- Carries a camera on top of a forklift mast. It looks backward, the way the truck travels, for anything hanging low.
- Datum: the crest of a horizontal steel tube, diameter 100, that crosses the mast. X forward.
- Camera: 0.4 kg, with an M5 screw 35 mm to each side of its middle. Its front is 45 mm ahead of that middle, with the lenses 30 mm above its foot. Its lead, 6 mm thick, comes up behind the tube and enters the camera's back.
- The camera's front must stand at least 150 mm behind the tube's crest, and see steeply down as well as back.
- A knock of 200 N on the end must not bend it.
- The mast sways and jolts.
- One on each truck, 200 a year.

A flat plate laid on the tube and welded along the crest is enough. It is S355, 8 thick, 100 wide and 230 long, laser-cut with corners of 12 radius.

It reaches 190 back and 40 forward of the crest, so the weld can run along both sides of the line of contact. The camera's screws are at X -140, which puts its front at X -185. Only 5 mm of plate is left beyond it, so the plate hides hardly any of the view down.

A knock of 200 N at the end gives 38 N·m at the weld, and 36 N/mm² in the plate. The thickness also holds ten turns of M5 thread, so the camera needs no nuts. The camera's lead comes up through a 20 mm hole between the camera and the tube.

The model, in CadQuery:

```python
"""Overhead bracket."""

import cadquery as cq

SENSOR_PITCH = 70

plate = (
    cq.Workplane("XY")
    .center(-75, 0)
    .rect(230, 100)
    .extrude(8)
    .edges("|Z")
    .fillet(12)
)

plate = (
    plate.faces(">Z")
    .workplane(origin=(0, 0, 8))
    .pushPoints([(-140, SENSOR_PITCH / 2), (-140, -SENSOR_PITCH / 2)])
    .hole(5)
)

plate = (
    plate.faces(">Z")
    .workplane(origin=(0, 0, 8))
    .pushPoints([(-75, 0)])
    .hole(20)
)

result = plate
```
